Each shoulder motor of a hung robot sits in a two-piece pod. Design the top piece. It keeps hands and dust off the motor and comes off for repairs.

- Datum: x runs along the motor's axis from the arm's middle; heights count from the seam, 12 mm below that axis.
- Base: an upright face at x = 93, 190 mm wide, reaching 102 mm above the seam, with M4 threads 85 mm to each side at 94 mm.
- Bottom piece: its rim is 168 mm wide at the base and ends in a round nose at x = 461. M4 screws come up through it at (154, ±75), (339, ±64) and (454, 0), and reach 7 mm past the seam.
- Inside: an 80 mm square motor from x = 150 to 342; its plugs reach 74 mm above the seam.
- Knocks only; dry hall.
- 900 a year.

At 900 a year a mould pays for itself, and ABS takes knocks. The wall is 3 mm. Every level section is smaller than the one below it, so the shell draws straight up off its core.

The roof stands 89 mm above the seam, which leaves 12 mm inside over the motor's taller plug. A 13 mm radius rounds the crown.

The pod is opened for repairs, and screws cut into ABS would soon strip. Five tubes, 10.4 mm across, therefore run from seam to roof with 5.6 mm holes for heat-set M4 inserts, 8 mm long. The screws' 7 mm of reach ends inside them. Common M4 inserts of this length want that size; a 5 mm hole would be 0.6 mm too tight. The tubes still have 2.4 mm of wall.

A flange 3.5 mm thick at the seam lies flat on the base's face and takes the two M4 screws. Their holes run across the mould's pull, so a slide forms them.

CAD program (build123d, mm):

```python
"""Upper shell."""

import functools
import math
from build123d import *

DRAFT = 1  # of cast and moulded walls
LEAN = math.tan(math.radians(DRAFT))
LUG_FACE = 93
LUG_R = 95
LUG_FACE_TOP = 90
SEAM = -12
SHELL_WALL = 3
CROWN_EDGE, KEEL_EDGE, THROAT_EDGE = 13, 18, 12
SHELL_ROOT = 77
UPPER_ROWS = [(0, 463, 84), (24, 458, 83), (44, 442, 80.5), (60, 419, 78), (74, 393, 75), (84, 366, 68), (89, 336, 56)]
LOWER_ROWS = [(0, 461, 84), (-31, 451, 81.5), (-62, 430, 77), (-88, 403, 71.5), (-117, 361, 63), (-143, 317, 52), (-162, 285, 40), (-172, 266, 26)]
THROAT = [(LUG_FACE, 92.5), (122, 108), (141, 132), (153, 160), (171, 196)]
EAR_T, EAR_SLOPE = 3.5, 0.011
UPPER_EARS, LOWER_EARS = (85, 94), (88, -7)
WELLS = [(154, 75), (154, -75), (339, 64), (339, -64), (454, 0)]
WELL_W, WELL_LEDGE = 15, 3
BOSS_D, INSERT_D, INSERT_L = 10.4, 5.6, 8
CLEAR = {3: 3.4, 4: 4.5, 5: 5.5, 6: 6.6}


def both_sides(y, z):
    return [(y, z), (-y, z)]


def turned(*points):
    """A solid of revolution about z from (radius, z) corners; a third number rounds that corner."""
    with BuildPart() as part:
        with BuildSketch(Plane.XZ) as half:
            with BuildLine():
                Polyline(*[p[:2] for p in points], close=True)
            make_face()
            for r, z, radius in (p for p in points if len(p) > 2):
                fillet(half.vertices().sort_by_distance((r, z, 0))[0], radius)
        revolve(axis=Axis.Z)
    return part.part


def pod_section(z, tip, half):
    """A level section of a pod: nearly straight flanks and a round nose."""
    length = tip - SHELL_ROOT
    with BuildSketch(Plane.XY.offset(z)) as section:
        with BuildLine():
            for side in (1, -1):
                Bezier((SHELL_ROOT, side * half), (SHELL_ROOT + 0.6 * length, side * 0.96 * half), (tip, side * 0.88 * half), (tip, 0))
            Line((SHELL_ROOT, half), (SHELL_ROOT, -half))
        make_face()
    return section.sketch


@functools.cache
def pod_body(upper, inset=0):
    """The body of one shell; with an inset, the room inside it, which runs past the seam."""
    rows, way = (UPPER_ROWS, 1) if upper else (LOWER_ROWS, -1)
    if inset:
        inner = []
        for k, (z, tip, half) in enumerate(rows):
            a, b = rows[max(k - 1, 0)], rows[min(k + 1, len(rows) - 1)]
            nose, flank = ((a[i] - b[i]) / abs(b[0] - a[0]) for i in (1, 2))
            drop = inset if k == len(rows) - 1 else inset * nose / math.hypot(1, nose) * 0.8 if k else 1
            inner.append((z - way * drop, tip - inset * math.hypot(1, nose) + drop * nose, half - inset * math.hypot(1, flank) + drop * flank))
        rows = inner
    with BuildPart() as body:
        loft([pod_section(*row) for row in rows])
        fillet(body.edges().group_by(Axis.Z)[-upper].filter_by(GeomType.LINE, reverse=True), (CROWN_EDGE if upper else KEEL_EDGE) - inset)
        if not upper:
            add(throat(inset), mode=Mode.INTERSECT)
            fillet([e for e in body.faces().filter_by(GeomType.REVOLUTION).edges() if e.center().X > LUG_FACE], THROAT_EDGE - inset)
    return body.part


def throat(inset=0):
    """The trumpet about the shoulder axis with which the lower shell closes on the round lug."""
    ((x0, r0), *rest), end = THROAT, LOWER_ROWS[0][1] + 10
    points = [(x0 + inset * 0.3, r0 - inset), *[(x + inset * a, r - inset * b) for (x, r), (a, b) in zip(rest, ((0.6, 0.8), (0.85, 0.5), (0.9, 0.4), (0.8, 0.6)))]]
    with BuildPart() as part:
        with BuildSketch(Plane.XY.offset(-SEAM)):
            with BuildLine():
                Spline((x0 - 10, points[0][1] - 2), *points)
                Polyline(points[-1], (end, points[-1][1]), (end, 0), (x0 - 10, 0), (x0 - 10, points[0][1] - 2))
            make_face()
        revolve(axis=Axis((0, 0, -SEAM), (1, 0, 0)))
    return part.part


def ear_face(z):
    """Where the drafted free side of a shell's flange lies, so high above or below the seam."""
    return LUG_FACE + EAR_T - abs(z) * EAR_SLOPE


def ear(upper):
    """The flange with which a shell lies on its lug."""
    high = LUG_FACE_TOP - SEAM - 1 if upper else -LUG_R - SEAM - 1
    with BuildPart() as part:
        with BuildSketch(Plane.YZ.offset(LUG_FACE)):
            if upper:
                Polygon((LUG_R, 0), (LUG_R - high * LEAN, high), (high * LEAN - LUG_R, high), (-LUG_R, 0), align=None)
            else:
                with Locations((0, -SEAM)):
                    Circle(LUG_R)
        extrude(amount=EAR_T)
        with BuildSketch(Plane.XZ):
            Polygon((LUG_FACE - 1, 0), (ear_face(0), 0), (ear_face(high), high), (LUG_FACE - 1, high), align=None)
        extrude(amount=LUG_R + 1, both=True, mode=Mode.INTERSECT)
    return part.part


def ear_holes(upper):
    with BuildPart() as part:
        with Locations(Plane.YZ.offset(LUG_FACE)), Locations(*both_sides(*(UPPER_EARS if upper else LOWER_EARS))):
            Cylinder(CLEAR[4] / 2, 2 * EAR_T + 1)
    return part.part


def wells(width, start):
    """The five grooves in the lower shell through which a driver reaches the seam's screws."""
    with BuildPart() as part:
        for x, y in WELLS:
            way = math.copysign(90, y) if y else 0
            with BuildSketch(Plane.XY.offset(start)) as groove:
                with Locations(Pos(x, y) * Rot(0, 0, way) * Pos(10, 0)):
                    SlotCenterToCenter(20, width)
            extrude(groove.sketch, 120, dir=(0, 0, -1), taper=-DRAFT)
    return part.part


@functools.cache
def shell_skin(upper):
    """The outside of a shell as one solid, without its screw holes."""
    with BuildPart() as skin:
        add(pod_body(upper))
        if not upper:
            add(wells(WELL_W, -WELL_LEDGE), mode=Mode.SUBTRACT)
        split(bisect_by=Plane.YZ.offset(LUG_FACE))
        add(ear(upper))
    return skin.part


@functools.cache
def shell_room(upper):
    """The room inside a shell, with its bosses or the backs of its wells."""
    with BuildPart() as room:
        add(pod_body(upper, SHELL_WALL))
        if upper:
            # Tubes up to the roof, for M4 heat-set inserts
            bore, boss, roof = INSERT_D / 2, BOSS_D / 2, UPPER_ROWS[-1][0]
            with Locations(*WELLS):
                add(turned((bore, -2), (boss, -2), (boss + 0.8, roof), (bore - 0.7, roof), (bore, INSERT_L + 1)), mode=Mode.SUBTRACT)
        else:
            add(wells(WELL_W + 2 * SHELL_WALL - 1, 2), mode=Mode.SUBTRACT)
    return room.part


with BuildPart() as shell:
    add(shell_skin(True))
    add(shell_room(True), mode=Mode.SUBTRACT)
    add(ear_holes(True), mode=Mode.SUBTRACT)

result = shell.part
```
